A flooded pool cleaner needs lift low on each flank: at least 0.45 litre of displaced water a side, down to 2.5 m, without soaking. The room is the bay between two wheels of 77.5 mm radius at y ±158, z 83 (floor midway between the axles as datum, x outward); the rear wheel can come 2 mm forward. Track teeth pass at z 9 and z 157, gears and screw heads inboard reach x 150, and the side cover's inner face comes as near as x 175. Two ribs of that cover, which guide the track, reach in to x 168.5 at z 10.5 to 12.5 and z 153.5 to 155.5. The float is held by two tapered pegs of that cover, at y -45 and 15, z 83, 5.2 mm thick at x 174 and 4.6 mm at their tips at x 156. Four arms of the cover, 12 mm wide, cross the bay at y -30 and 72 (z 12 to 21) and y -57 and 45 (z 136 to 145). The yearly need is 100,000.

Closed-cell foam gives lift that no leak can take away, unlike a hollow moulding. It is moulded in a plain drafted cavity.

The block fills x 150 to 174. It is 208 mm long and 134 mm high, which leaves 7 mm to the track's teeth above and below, and 3.5 mm to the cover's ribs. Its ends are hollowed at 81 mm radius round the axles, 3.5 mm from the wheels and still 1.5 mm when the rear one is slid forward. That plan is about 23,400 mm²; over 24 mm, less the pockets, it displaces some 0.54 litre at the surface. At 2.5 m the water presses with 0.25 bar, and a limp foam, whose gas alone resists, would shrink by a fifth to 0.43 litre, which is too little. The foam must therefore be a firm grade that loses no more than 15% of its volume at that pressure, over a whole run; that leaves 0.46 litre.

Four pockets, 14 mm wide and open to the top or bottom edge, let the cover's arms pass. The two holes are 4.4 mm at one face and widen to 4.9 mm at the other. Next to the cover the pegs are thicker than either, so one block serves both flanks and the foam grips without glue or screws.

The part in build123d (millimetres):

```python
"""Float. Closed-cell foam in the track bay, pushed on to the cover's pegs."""

import math
from build123d import *

DRAFT = math.tan(math.radians(1))
LEAST_DRAFT = math.tan(math.radians(0.6))
AXLE_Y, AXLE_Z = 158, 83
COVER_ARC_R = 78
COVER_LUGS = [(-30, 15), (72, 15), (-57, 139), (45, 139)]
FLOAT_PEGS = [(y, AXLE_Z) for y in (-45, 15)]
FLOAT_IN, FLOAT_OUT = 150, 174
ALONG_X = Plane(origin=(0, 0, 0), x_dir=(0, 1, 0), z_dir=(1, 0, 0))


def outline(points, radius=0):
    """A closed outline in the XY plane, its corners rounded."""
    wire = Wire.make_polygon([Vector(p) for p in points])
    return Face(wire).fillet_2d(radius, wire.vertices()).outer_wire() if radius else wire


def oblong(x0, x1, y0, y1, radius=0):
    return outline([(x0, y0), (x1, y0), (x1, y1), (x0, y1)], radius)


def blend(*levels, on=Plane.XY):
    """A ruled loft through (height, outline) pairs."""
    return Solid.make_loft([on * (Pos(0, 0, z) * wire) for z, wire in levels], ruled=True)


def pad(x0, x1, y0, y1, z0, z1, radius=0, draft=DRAFT, on=Plane.XY):
    """A block that has its sizes at z0 and narrows toward z1; a negative draft widens it."""
    (x0, x1), (y0, y1), d = sorted((x0, x1)), sorted((y0, y1)), draft * abs(z1 - z0)
    return blend((z0, oblong(x0, x1, y0, y1, radius)), (z1, oblong(x0 + d, x1 - d, y0 + d, y1 - d, radius and max(radius - d, 0.3))), on=on)


def peg(x, y, d, z0, z1, draft=0.0, on=Plane.XY):
    """A round boss or hole of diameter d at z0, which narrows toward z1."""
    base = Plane(origin=on.from_local_coords((x, y, z0)), x_dir=on.x_dir, z_dir=on.z_dir * math.copysign(1, z1 - z0))
    high = abs(z1 - z0)
    return Solid.make_cone(d / 2, d / 2 - draft * high, high, base) if draft else Solid.make_cylinder(d / 2, high, base)


def plan(inset):
    with BuildSketch() as sketch:
        with Locations((0, AXLE_Z)):
            Rectangle(2 * (104 - inset), 2 * (67 - inset))
        with Locations((AXLE_Y, AXLE_Z), (-AXLE_Y, AXLE_Z)):
            Circle(COVER_ARC_R + 3 + inset, mode=Mode.SUBTRACT)
        fillet(sketch.vertices(), 4)
    return sketch.face().outer_wire()

with BuildPart() as block:
    add(blend((FLOAT_IN, plan(0)), (FLOAT_OUT, plan(0.6)), on=ALONG_X))
    add([peg(y, z, 4.4, FLOAT_IN, FLOAT_OUT, -LEAST_DRAFT, ALONG_X) for y, z in FLOAT_PEGS], mode=Mode.SUBTRACT)
    add([pad(y - 7, y + 7, *((z - 3.6, 170) if z > AXLE_Z else (0, z + 7.2)), FLOAT_IN, FLOAT_OUT, 2, -DRAFT, ALONG_X) for y, z in COVER_LUGS], mode=Mode.SUBTRACT)

result = block.part
```
